A switchgear cell's steel frame is connected to the station's earth at one point near the floor. This part is that point.
- It stands for good on top of the left floor rail, a steel tube 40 mm wide whose middle lies 22 mm inside the cell's side.
- The station's cable ends in a ring lug for M10. Its bolt lies level, across the rail, and takes 20 mm washers.
- A fitter tightens the bolt with ordinary spanners on both head and nut, above the rail.
- The joint must conduct from metal to metal, although the frame around it is painted.
- Worst case: 16 kA for 1 s.
- Dry indoor room; one per cell, 300 a year.

An upright steel tab is enough here: a flat face for the ring lug and a straight foot for the weld. I laser-cut it from 8 mm S235, the same kind of steel as the frame, so it welds without trouble.

It is 40 mm wide and 45 mm high. The 11 mm hole sits 27 mm above the rail, which leaves 17 mm under the washer, so a spanner clears the rail and the weld. The two upper corners are rounded to 5 mm, as hands work close to them.

All current goes through the foot, and this sets the thickness. 16,000 A over 40 × 8 mm is 50 A/mm²: with no time for the heat to escape, one second takes the tab from 20 °C to about 130 °C, and the usual limit for bare steel conductors is 300 °C. A tab of 5 mm would carry 80 A/mm² and reach about 430 °C, some 130 °C too much. The heating of the tab, its weld and the rail under it still has to be tested.

The tab's faces are masked when the frame is powder coated. Paint under the ring lug would insulate the very joint that the tab is there for.

The part in FreeCAD (millimetres):

```python
"""Earth lug. Takes the station earth on an M10 bolt; its faces stay bare."""

import FreeCAD as App
import Part
from FreeCAD import Vector

CLEAR = {4: 4.5, 5: 5.5, 6: 6.6, 8: 9, 10: 11, 12: 13.5}
EARTH_LUG = (8, 40, 45)  # 1 s of 16 kA brings a foot of 8 x 40 to about 130 C
EARTH_LUG_HOLE_Z = 27

thick, wide, high = EARTH_LUG
lug = Part.makeBox(thick, wide, high, Vector(0, -wide / 2, 0))

# the two top corners, along the thickness
corners = [
    e for e in lug.Edges
    if abs(e.CenterOfMass.x - thick / 2) < 1e-6 and abs(e.CenterOfMass.z - high) < 1e-6
]
lug = lug.makeFillet(5, corners)

hole = Part.makeCylinder(CLEAR[10] / 2, thick + 2, Vector(-1, 0, EARTH_LUG_HOLE_Z), Vector(1, 0, 0))
lug = lug.cut(hole)

result = lug
Part.show(result)
```
